Two hand levers on a gear hobbing machine, one for the feed and one for the tailstock, each need a stem between hub and knob. The hub has a reamed 12 mm blind hole about 15 mm deep, and the knob is a 35 mm plastic ball with an M10 thread and a flat 14 mm from its centre, which should stand 114 mm out from the hub's rim. An operator pushes with 30 N, many times a shift and with oily gloves, and neither joint may work loose; yearly need is 120.

Bending is greatest where the stem leaves the hub: 30 N x 114 mm = 3,420 N mm, which gives 20 MPa in a 12 mm bar. C45 takes that easily, so the bar keeps the hole's diameter along its grip.

The root is ground to 12.045 mm over 17 mm and pressed into the reamed hole. That interference holds it without a thread or cross pin that could loosen. It stops about 1 mm short of the hole's bottom.

At the other end, 11 mm of M10 thread follows a neck 3 mm long and 7.8 mm in diameter. The neck lies below the thread's core, so the thread runs out cleanly and the ball screws down until its flat meets the 12 mm shoulder. Tightened there, the knob doesn't rock on its thread.

The whole stem is round, 128 mm long, and is turned and threaded before the root is ground.

CAD program (CadQuery, mm):

```python
"""Lever stem. It stands along z with the knob's thread on top; z = 0 lies 3 mm above the root's end, about 11 mm inside the hub's rim."""

import cadquery as cq

TIGHT = 0.015
STEM_D = 12
STEM_ROOT = -3
STEM_LENGTH = 125


def make_lever_stem():
    return (
        cq.Workplane("XY", origin=(0, 0, STEM_ROOT))
        .circle((STEM_D + 3 * TIGHT) / 2)
        .extrude(14 - STEM_ROOT)
        .faces(">Z")
        .workplane()
        .circle(STEM_D / 2)
        .extrude(STEM_LENGTH - 14 - 14)
        .faces(">Z")
        .workplane()
        .circle(7.8 / 2)
        .extrude(3)
        .faces(">Z")
        .workplane()
        .circle(10 / 2)
        .extrude(11)
        .faces("<Z or >Z")
        .edges()
        .chamfer(1)
    )


result = make_lever_stem()
```
